Datum: the plane between two discs, plus toward the gear.
- Turns at 600 r/min in a robot gearbox and moves the discs on opposite 2 mm throws.
- Roller cages, 36 mm inside and 15.8 mm wide, centred at +8 and -8 mm. The rollers run directly on this part.
- Tapered bearing cones, 22 mm bore and 18 mm wide, from 17 to 35 mm each side, tight. A 1 mm washer lies inside each.
- Gear hub from +46 to +52.5 mm: 15-tooth involute spline, module 1.25, 25 degrees, 20 mm outside, held by a DIN 471 circlip on each side.
- A cover lies at +56.5 mm.
- Emergency stop: 87 N m and 2.5 kN at the gear (its middle at +50.5 mm), 43 kN on a throw, 31 kN on a cone.
- Three cranks must share one phase.
- Quantity: 15,000 a year, greased.

The throws are roller tracks, so the shaft is 16MnCr5, drop forged, case hardened and ground. Journals and throws are ground in one holding, timed from the spline.

The throws are 35.998 mm across, with a 31 mm waist between them as relief. The journals are 22.02 mm for a tight cone. The upper one keeps full size over the whole bore of its cone between the chamfers, so the mean pressure in an emergency stop is 31,000 / (22 x 17) = 83 MPa.

Between journal and spline a 16 mm neck, 7.7 mm long, lets the shaper's cutter run out. It is also the thinnest section. Torsion is 87,000 / 804 = 108 MPa. Bending is 2,500 x 15 / 402 = 93 MPa. Together they make about 210 MPa.

A spline tooth lies in line with the upper throw. A 3 mm hole in the short end marks the same direction, and clocks the shaft in making and assembly. The top ends at +55.5 mm, 1 mm under the cover.

The model, in FreeCAD:

```python
"""Crankshaft."""

import math
import FreeCAD as App
import Part
from FreeCAD import Vector

FACE_Z = 104  # output face
MESH_Z = 44  # between the two discs
LAND_W = 32  # pin land between the main bearings
EDGE = 0.5  # chamfer of edges and holes
LEAD = 1  # lead-in of seats and pilots
GEAR_W = 9
GEAR_Z = FACE_Z - 5 - GEAR_W
HUB_DEPTH = 2.5
SPLINE_MODULE, SPLINE_TEETH, SPLINE_SHIFT = 1.25, 15, 0.2
SPLINE_ANGLE = 25  # ISO 4156 has 30 degrees
SPLINE_D = 20
THROW = 2
TAPER_BORE = 22
CONE_W = 18
TAPER_FIT = 0.02
CAGE_BORE = 36
CAGE_PLAY = 0.002
CLIP_GROOVE_D = 19
CLIP_GROOVE_W = 1.3
WASHER_T = 1
CONE_AT = LAND_W / 2 + WASHER_T  # from the middle of the discs to each cone
RECESS_DEPTH = 3.5
DRILL_POINT, HSS_POINT = 140, 118
CLIP_SEATS = (GEAR_Z - MESH_Z - CLIP_GROOVE_W, GEAR_Z - MESH_Z + GEAR_W - HUB_DEPTH)
CRANK_TOP = FACE_Z - RECESS_DEPTH - 1 - MESH_Z
JOURNAL_END = CONE_AT + CONE_W
JOURNAL_TOP = JOURNAL_END - EDGE + LEAD  # the upper journal carries the whole bore of its cone; its lead-in lies beyond
SPLINE_FROM = CLIP_SEATS[0] - 1.5  # DIN 471 asks 1.5 beyond the groove
NECK_D, NECK_R = 16, 1  # the spline is cut on a gear shaper, whose cutter runs out into this neck
WAIST_D, WAIST_W = 31, 1.5  # relief between the eccentrics
UNDERCUT_D, UNDERCUT_W = 21.4, 1.5  # relief at each journal's shoulder
CENTRE_HOLE, CENTRE_MOUTH, CENTRE_DEPTH = 2.5, 5.3, 5.5  # DIN 332 A2.5
TIMING_D, TIMING_AT, TIMING_DEPTH = 3, (7, 0), 5  # in the short end, in line with the upper throw; it clocks the shaft in making and assembly


def polar(radius, angle):
    return Vector(radius * math.cos(math.radians(angle)), radius * math.sin(math.radians(angle)), 0)


def turned(points):
    """A solid turned about z, from (radius, z) corners. Its seam lies on -x, between two teeth of the spline."""
    corners = [Vector(-r, 0, z) for r, z in points]
    section = Part.Face(Part.makePolygon(corners + corners[:1]))
    return section.revolve(Vector(0, 0, 0), Vector(0, 0, 1), 360)


def tooth_half_angle(r, module, teeth, angle, shift, backlash):
    """Half the angle that an involute tooth spans at radius r, in degrees."""
    alpha = math.radians(angle)
    roll = math.acos(min(module * teeth / 2 * math.cos(alpha) / r, 1))
    thickness = module * (math.pi / 2 + 2 * shift * math.tan(alpha)) - backlash
    return math.degrees(thickness / (module * teeth) + math.tan(alpha) - alpha - math.tan(roll) + roll)


def tangent_arc(start, end, tangent):
    """An arc from start to end that leaves start along the unit vector tangent."""
    chord = end - start
    bisector = tangent + chord / chord.Length
    middle = start + bisector * (chord.Length / bisector.Length ** 2)
    return Part.Arc(start, middle, end).toShape()


def round_arc(radius, first, last):
    """An arc about the origin between two angles."""
    return Part.Arc(polar(radius, first), polar(radius, (first + last) / 2), polar(radius, last)).toShape()


def toothed(module, teeth, angle, shift, backlash, tip_d, root_d, fillet_h):
    """An involute outline with a tooth on +x. Over fillet_h the flank sweeps round into the root."""
    start = root_d / 2 + fillet_h
    flank = [(r, tooth_half_angle(r, module, teeth, angle, shift, backlash)) for r in (start + (tip_d / 2 - start) * k / 4 for k in range(5))]
    foot = min(flank[0][1] + math.degrees(0.85 * fillet_h / start), 170 / teeth)
    edges = []
    for k in range(teeth):
        middle = 360 / teeth * k
        flanks, feet = [], []
        for side in (-1, 1):
            points = [polar(r, middle + side * a) for r, a in flank]
            curve = Part.BSplineCurve()
            curve.interpolate(points)
            edge = curve.toShape()
            flanks.append(edge)
            feet.append(tangent_arc(points[0], polar(root_d / 2, middle + side * foot), edge.tangentAt(edge.FirstParameter) * -1))
        tip = round_arc(tip_d / 2, middle - flank[-1][1], middle + flank[-1][1])
        root = round_arc(root_d / 2, middle + foot, middle + 360 / teeth - foot)
        edges += [feet[0], flanks[0], tip, flanks[1], feet[1], root]
    return Part.Face(Part.Wire(edges))


journal, under, shoulder = (TAPER_BORE + TAPER_FIT) / 2, UNDERCUT_D / 2, LAND_W / 2
cone = (CENTRE_MOUTH - CENTRE_HOLE) / 2 / math.tan(math.radians(30))
point = CENTRE_HOLE / 2 / math.tan(math.radians(DRILL_POINT / 2))
grooves = [p for z in CLIP_SEATS for p in ((SPLINE_D / 2, z), (CLIP_GROOVE_D / 2, z), (CLIP_GROOVE_D / 2, z + CLIP_GROOVE_W), (SPLINE_D / 2, z + CLIP_GROOVE_W))]
crank = turned([
    (0, -JOURNAL_END), (journal - LEAD, -JOURNAL_END), (journal, -JOURNAL_END + LEAD),
    (journal, -shoulder - UNDERCUT_W), (under, -shoulder - UNDERCUT_W), (under, -shoulder),
    (WAIST_D / 2, -shoulder), (WAIST_D / 2, shoulder), (under, shoulder), (under, shoulder + UNDERCUT_W), (journal, shoulder + UNDERCUT_W),
    (journal, JOURNAL_TOP - LEAD), (journal - LEAD, JOURNAL_TOP), (NECK_D / 2, JOURNAL_TOP), (NECK_D / 2, SPLINE_FROM), (SPLINE_D / 2, SPLINE_FROM), *grooves,
    (SPLINE_D / 2, CRANK_TOP - EDGE), (SPLINE_D / 2 - EDGE, CRANK_TOP), (0, CRANK_TOP),
])
neck = [e for e in crank.Edges if isinstance(e.Curve, Part.Circle) and abs(e.Curve.Radius - NECK_D / 2) < 1e-6]
crank = crank.makeFillet(NECK_R, neck)

# spline; a tooth lies on the upper throw
spline_at = Vector(0, 0, SPLINE_FROM - NECK_R)
spline_h = CRANK_TOP - SPLINE_FROM + NECK_R
root_d = SPLINE_MODULE * (SPLINE_TEETH - 2.5 + 2 * SPLINE_SHIFT)
outline = toothed(SPLINE_MODULE, SPLINE_TEETH, SPLINE_ANGLE, SPLINE_SHIFT, 0, SPLINE_D + 0.4, root_d, 0.55)
spline = outline.translated(spline_at).extrude(Vector(0, 0, spline_h))
crank = crank.cut(Part.makeCylinder(SPLINE_D, spline_h, spline_at).cut(spline))

# two opposed eccentrics, on which the rollers run
for way in (1, -1):
    r = (CAGE_BORE - CAGE_PLAY) / 2
    eccentric = turned([(0, way * WAIST_W / 2), (r, way * WAIST_W / 2), (r, way * (shoulder - EDGE)), (r - EDGE, way * shoulder), (0, way * shoulder)])
    crank = crank.fuse(eccentric.translated(Vector(way * THROW, 0, 0)))
crank = crank.removeSplitter()

# centre holes
for end, way in ((CRANK_TOP, -1), (-JOURNAL_END, 1)):
    steps = [(0, 0), (CENTRE_MOUTH / 2, 0), (CENTRE_HOLE / 2, cone), (CENTRE_HOLE / 2, CENTRE_DEPTH), (0, CENTRE_DEPTH + point)]
    crank = crank.cut(turned([(r, end + way * h) for r, h in steps]))

# timing hole: chamfer, full size, core drill and its point
core, edge, drilled = (TIMING_D - 0.1) / 2, EDGE / 2, TIMING_DEPTH + 0.5
steps = [
    (0, 0), (TIMING_D / 2 + edge, 0), (TIMING_D / 2, edge), (TIMING_D / 2, TIMING_DEPTH), (core, TIMING_DEPTH),
    (core, drilled), (0, drilled + core / math.tan(math.radians(HSS_POINT / 2))),
]
timing = turned([(r, -JOURNAL_END + h) for r, h in steps])
crank = crank.cut(timing.translated(Vector(*TIMING_AT, 0)))

result = crank
Part.show(result)
```
